A robot arm's wrist carries a small camera that watches the gripper. This part holds the camera on top of the wrist housing.

Take the housing's top face as height 0, and measure x forward along the tool from the wrist's pitch axis.
- The housing has four M2 threads at x = 45.5 and 69, 5.4 mm either side of the middle. Its flat top starts at x = 42.
- The camera looks forward, its lens axis 31.5 mm up. The board is 31 × 29 mm and weighs 11 g.
- It stands on two 10 mm M2 posts: looking forward, one is 13 mm to the left and 12 mm below the lens axis, the other 13 mm to the right and 12 mm above. The posts' rear ends lie at x = 37.
- The lens ends at x = 72.
- Students will knock it: allow 20 N on the lens, along its axis.

One per robot, 1,000 a year.

Two faces at right angles, one for the housing and one for the camera, call for a single fold. The bracket is laser cut from 2 mm aluminium 5052-H32 and bent once, with a 2 mm inside radius.

It is 32 mm wide, just over the camera board. A 20 N knock 31.5 mm above the housing gives 630 N mm at the fold. The section there has 32 × 2² / 6 = 21 mm³, so the stress is 30 MPa, far below the sheet's yield.

The foot reaches forward under the camera to x = 75, which puts all four screws within it and adds nothing behind the wrist. The rear pair sits almost under the camera board, so the bracket is screwed down before the camera goes on.

The upright ends 16 mm above the lens axis, enough to surround the upper post's hole. Free corners are rounded to 3 mm because hands come near them. A 20 × 12 mm slot lies behind the camera.

The part in FreeCAD (millimetres):

```python
"""Camera bracket. Origin: on the wrist's pitch axis, 17.5 below the housing's top face; x points forward, y to the left and z up."""

import FreeCAD as App
import Part
from FreeCAD import Vector
import math

T = 2
CLEAR = {2: 2.2, 2.5: 2.7, 3: 3.4, 4: 4.5, 5: 5.5}
CRADLE_BACK = 17.5
EYE_X = 35
EYE_FOOT = 75
EYE_W = 32
EYE_Z = 49
EYE_TOP = 65
EYE_SCREWS = [(x, y) for x in (45.5, 69) for y in (5.4, -5.4)]
EYE_POSTS = [(13, -12), (-13, 12)]
X, Y, Z = Vector(1, 0, 0), Vector(0, 1, 0), Vector(0, 0, 1)


def holes(diameter, points, direction):
    return [Part.makeCylinder(diameter / 2, T, point, direction) for point in points]


half = EYE_W / 2
bend_x = EYE_X + 2 * T
bend_z = CRADLE_BACK + 2 * T


def at(x, z):
    return Vector(x, -half, z)


def bend(radius):
    """The quarter bend between the upright and the foot, from the upright down."""
    d = radius * math.sqrt(0.5)
    return Part.Arc(at(bend_x - radius, bend_z), at(bend_x - d, bend_z - d), at(bend_x, bend_z - radius)).toShape()


profile = Part.Wire([
    Part.makeLine(at(EYE_X, EYE_TOP), at(EYE_X, bend_z)),
    bend(2 * T),
    Part.makeLine(at(bend_x, CRADLE_BACK), at(EYE_FOOT, CRADLE_BACK)),
    Part.makeLine(at(EYE_FOOT, CRADLE_BACK), at(EYE_FOOT, CRADLE_BACK + T)),
    Part.makeLine(at(EYE_FOOT, CRADLE_BACK + T), at(bend_x, CRADLE_BACK + T)),
    Part.Wire([bend(T)]).Edges[0],
    Part.makeLine(at(EYE_X + T, bend_z), at(EYE_X + T, EYE_TOP)),
    Part.makeLine(at(EYE_X + T, EYE_TOP), at(EYE_X, EYE_TOP)),
])
bracket = Part.Face(profile).extrude(Y * EYE_W)

# the free corners of the foot and of the upright
corners = [
    e for e in bracket.Edges
    if abs(e.Length - T) < 1e-6
    and (abs(e.CenterOfMass.x - EYE_FOOT) < 1e-6 or abs(e.CenterOfMass.z - EYE_TOP) < 1e-6)
]
bracket = bracket.makeFillet(3, corners)

# slot, 20 x 12 overall
r = 12 / 2
s = 20 / 2 - r
slot = Part.Wire([
    Part.makeLine(Vector(EYE_X, -s, EYE_Z - r), Vector(EYE_X, s, EYE_Z - r)),
    Part.Arc(Vector(EYE_X, s, EYE_Z - r), Vector(EYE_X, s + r, EYE_Z), Vector(EYE_X, s, EYE_Z + r)).toShape(),
    Part.makeLine(Vector(EYE_X, s, EYE_Z + r), Vector(EYE_X, -s, EYE_Z + r)),
    Part.Arc(Vector(EYE_X, -s, EYE_Z + r), Vector(EYE_X, -s - r, EYE_Z), Vector(EYE_X, -s, EYE_Z - r)).toShape(),
])

cuts = [Part.Face(slot).extrude(X * T)]
cuts += holes(CLEAR[2], [Vector(x, y, CRADLE_BACK) for x, y in EYE_SCREWS], Z)
cuts += holes(CLEAR[2], [Vector(EYE_X, y, EYE_Z + z) for y, z in EYE_POSTS], X)

result = bracket.cut(cuts).removeSplitter()
Part.show(result)
```
